Wheels of a travelling cutting machine are changed through an opening in each end of its two trucks. Design the closure for that opening.

Taking the opening's centre as datum, it is 148 wide and 259 high with 10 mm corners. The truck's end face around it is flat, 200 wide and 315 high. It has four M6 threads at ±83 across and ±138.5 up. Nothing behind comes nearer than 70 mm.

The closure keeps hot spatter and scale off the wheel and its bearings. It carries no load beyond a careless boot, but must come off with one hand tool and go back without adjustment. It is in plain view, so it should finish level with the truck's sides. We need 800 a year.

Spatter rules out plastic, and a flat opening needs no folded or pressed shape. A plain S235 plate, laser-cut and powder-coated, does the job without tooling.

It covers the whole 200 × 315 end face, so its edges line up with the truck's sides and it laps the opening by 26 at the sides and 28 at top and bottom. At 3 mm it weighs 200 × 315 × 3 × 7.85 × 10⁻⁶ = 1.5 kg, light enough to hold in one hand while the screws go in.

Four 6.6 mm holes sit over the M6 threads. Their clearance takes up small errors between cut plate and tapped frame, so any cover fits any truck end. Corners are rounded to 3 mm so that they do not catch hands or clothing.

The model, in FreeCAD:

```python
"""End cover, in its place on the truck.

X runs across and Y lengthwise from the truck's middle, Z up from the floor; the opening's centre is at (0, 772, 277.5).
"""

import FreeCAD as App
import Part
from FreeCAD import Vector

FRONT = Vector(0, -1, 0)
BOTH = (-1, 1)
CLEAR = {3: 3.4, 4: 4.5, 5: 5.5, 6: 6.6, 8: 9, 10: 11, 12: 13.5}
TRUCK_HALF = 100
TRUCK_END = 772
TRUCK_BOTTOM = 120
TRUCK_TOP = 435
COVER_T = 3
COVER_HOLES = [Vector(s * 83, TRUCK_END + COVER_T, z) for s in BOTH for z in (139, 416)]


def drill(shape, d, starts, way, depth):
    return shape.cut([Part.makeCylinder(d / 2, depth, start, way) for start in starts])


cover = Part.makeBox(2 * TRUCK_HALF, COVER_T, TRUCK_TOP - TRUCK_BOTTOM, Vector(-TRUCK_HALF, TRUCK_END, TRUCK_BOTTOM))
corners = [e for e in cover.Edges if abs(e.Length - COVER_T) < 1e-6]
cover = cover.makeFillet(3, corners)
cover = drill(cover, CLEAR[6], COVER_HOLES, FRONT, COVER_T)

result = cover
Part.show(result)
```
